- Links two parallel shafts of a mower's deck lift, so that front and rear rise equally.
- Datum: front pin; x toward the rear pin, y up.
- Both pins are 8 mm shoulders, 6 mm long. The rear one is at x = 432 mm. The rod keeps its direction as the lift moves.
- The end of another screw, 6 mm thick, reaches into the rod's plane. It stays 69 mm from the front pin, and moves between 0° and 48° above the line of the pins.
- Pull: 1.0 kN when the mower rests on its deck. Push: 0.4 kN if the lift's springs fail.
- Splashed with wet clippings.
- 200 a year.

A straight rod would hit the screw end, which comes right down onto the line of the pins at the lowest setting. So the rod dips: from the front pin it drops 16 mm by x = 40, runs level to x = 110, and is back on the line at x = 190. Its top edge then passes about 3 mm under the screw.

The dip costs bending. On a section of 20 × 5 mm, 1,000 × 16 / 333 = 48 MPa, plus 10 MPa of pull: 58 MPa, low for S235. Pushed, the 5 mm plate would buckle sideways at about 2.3 kN, far above 0.4 kN.

Laser cutting gives the cranked outline and both holes in one go, with no bending. The holes are 8.2 mm, and 5 mm of plate on a 6 mm shoulder leaves it free to swing. Zinc keeps the pivots from rusting.

CAD program (CadQuery, mm):

```python
"""Tie rod. Cranked, to pass under the front lift arm's pin."""

from math import atan2, degrees, hypot
import cadquery as cq

PIVOT_HOLE = 8.2
ROCK_Y = (-247, 185)
LINK_T = 5
LINK_W = 20


def slot_between(a, b, width):
    dx, dy = b[0] - a[0], b[1] - a[1]
    return (
        cq.Workplane("XY")
        .center((a[0] + b[0]) / 2, (a[1] + b[1]) / 2)
        .slot2D(hypot(dx, dy) + width, width, degrees(atan2(dy, dx)))
    )


length = ROCK_Y[1] - ROCK_Y[0]
knees = [(0, 0), (40, -16), (110, -16), (190, 0), (length, 0)]
bar = cq.Workplane("XY")
for a, b in zip(knees, knees[1:]):
    bar = bar.union(slot_between(a, b, LINK_W).extrude(LINK_T))

result = (
    bar.faces(">Z")
    .workplane(origin=(0, 0, 0))
    .pushPoints([knees[0], knees[-1]])
    .hole(PIVOT_HOLE)
)
```
